- Joins one end of a drone's landing skid to the underside of its frame.
- Datum: axis of the skid tube, at the middle of the joint; x outboard, y along the tube, z up.
- Tube: 32 mm outside, 1.2 mm wall, level, ending 20 mm from the datum. Two 5.3 mm holes cross it at y ±9. The skid's other end faces this one, in a joint of the same kind 360 mm away.
- Frame plate: underside at z 19.5. M5 screws come down through it at x ±22.5, y ±11.
- Side beam above the plate: can take one M4 screw from below at x 76, y 0.
- Battery rail: 32 mm inboard, must stay clear.
- In a hard landing the tube starts to yield at about 240 N m. The joint should outlast it, and a bent skid must be replaceable.
- Mud, fertiliser, hosing.
- 800 a year.

The joint has to survive the moment that bends the tube, so it encloses the tube all round and spreads the load wide. It is milled from 6061-T6 flat bar.

A 36 mm long sleeve with a 32.2 mm bore surrounds the tube. Two M5 cross bolts keep the tube from turning or pulling out. Their lock nuts are drawn only snug, since a closed sleeve can't be drawn onto the tube, which keeps up to 0.2 mm of play. That is less than its play on the bolts, so it bears on the sleeve before its holes are loaded. Paint could fill that play, so the skid's designer is asked to leave the last 40 mm of each end bare. They are greased instead, and still slide in. The skid's two ends face each other, so a bent skid comes off the frame with its sockets, which then slide onto the new one.

The sleeve has no slit to draw it tight, because 240 N m presses the tube's end down on its underside with about 10 kN. A slit there would leave two free lips on side walls 2.9 mm thick, which bend open at about 0.6 kN each, and the bolts' holes in the thin tube would yield under the rest: the joint would give at about 170 N m, friction aside, before the tube does.

Closed, the sleeve outlasts the tube. Its underside, at z -24, is 7.9 mm thick, and works as a beam between the side walls, 18 mm wide, since half the sleeve's length bears. Even when the tube folds, at about 310 N m, 13 kN bend this beam with 13 × (35.1 / 4 - 32 / 8) = 62 N m, and it gives at 18 × 7.9² / 4 × 276 MPa = 78 N m. Beside the bolts' holes, the walls are pulled with 13 000 / (2 × 2.9 × 12.7) = 176 MPa.

The lower half is square, so that the bolts' heads and nuts seat fully on its flats. On a round one, the surface under their lower halves would fall away by up to 0.6 mm.

Above the sleeve, shoulders 10 mm deep hold the four M5 threads. They end 28 mm inboard, 4 mm short of the battery rail. Outboard, a wing runs on to the M4 screw at x 76. It takes part of the leg's load past the thin plate and into the side beam. The wing thins from 10 to 4 mm and narrows toward its screw, since the moment in it falls that way.

CAD program (CadQuery, mm):

```python
"""Skid socket. Closed and thick below, where the tube's end bears down in a hard landing. Its wing takes the leg's load into the side beam."""

import cadquery as cq

ARM_Z = 583
CLEAR = {3: 3.4, 4: 4.5, 5: 5.5, 6: 6.6}
CROSS_HOLE = 5.3  # ISO 273 fine, for an M5 bolt that works in shear
PLATE_T, FRAME_H = 1.52, 60
DECK = ARM_Z - FRAME_H / 2
BELLY = DECK - PLATE_T
BEAM_X = 240
BEAM_SCREW = 10
SOCKET_UNDERSIDE = -24  # leaves 7.9 mm under the bore
SKID = [(174, 160, 532), (174, 254, 532), (290, 465, 278), (305, 460, 133), (315, 396, 16), (315, 215, 16), (308, 95, 82)]
SOCKET_L, SOCKET_W, SOCKET_FLATS, SOCKET_SHOULDER, SOCKET_BORE, CROSS_BOLT_Y = 36, 56, 38, 10, 32.2, 9
WING_SCREW, WING_LAND, WING_T, SOCKET_R = BEAM_X + BEAM_SCREW - SKID[0][0], 12, 4, 5  # a socket's wing reaches under the side beam
SOCKET_SCREW = (22.5, 11)
SOCKET_SCREWS = [(side * SOCKET_SCREW[0], end * SOCKET_SCREW[1]) for side in (-1, 1) for end in (-1, 1)]

SOCKET_TOP = BELLY - SKID[0][2]


def socket_section():
    """With x outboard. The flats run on below the cross bolts' heads and nuts."""
    half, flat, under, tip = SOCKET_W / 2, SOCKET_FLATS / 2, SOCKET_TOP - SOCKET_SHOULDER, WING_SCREW + WING_LAND / 2
    outline = [(flat, SOCKET_UNDERSIDE), (flat, under), (half, under), (tip - WING_LAND, SOCKET_TOP - WING_T), (tip, SOCKET_TOP - WING_T), (tip, SOCKET_TOP),
               (-half, SOCKET_TOP), (-half, under), (-flat, under), (-flat, SOCKET_UNDERSIDE)]
    tube = cq.Workplane("XZ").circle(SOCKET_BORE / 2).extrude(SOCKET_L / 2, both=True)
    return (
        cq.Workplane("XZ")
        .polyline(outline).close()
        .extrude(SOCKET_L / 2, both=True)
        .edges("|Y")
        .edges(cq.selectors.BoxSelector((-flat - 1, -1, under - 1), (flat + 1, 1, under + 1)))
        .fillet(SOCKET_R)
        .cut(tube)
    )


def socket_plan():
    """The wing narrows toward its screw."""
    half, tip = SOCKET_W / 2, WING_SCREW + WING_LAND / 2
    side = [(-half, SOCKET_L / 2), (half, SOCKET_L / 2), (tip, WING_LAND / 2)]
    return (
        cq.Workplane("XY")
        .polyline([(x, -y) for x, y in side] + side[::-1]).close()
        .extrude(SOCKET_W, both=True)
        .edges("|Z").edges(">X")
        .fillet(3)
    )


cross_bolts = (
    cq.Workplane("YZ")
    .pushPoints([(-CROSS_BOLT_Y, 0), (CROSS_BOLT_Y, 0)])
    .circle(CROSS_HOLE / 2)
    .extrude(SOCKET_W, both=True)
)

socket = (
    socket_section()
    .intersect(socket_plan())
    .faces(">Z").workplane(origin=(0, 0, SOCKET_TOP))
    .pushPoints(SOCKET_SCREWS)
    .hole(5, SOCKET_SHOULDER + SOCKET_R / 2)
    .faces(">Z").workplane(origin=(0, 0, SOCKET_TOP))
    .pushPoints([(WING_SCREW, 0)])
    .hole(CLEAR[4], WING_T)
    .cut(cross_bolts)
)

result = socket
```
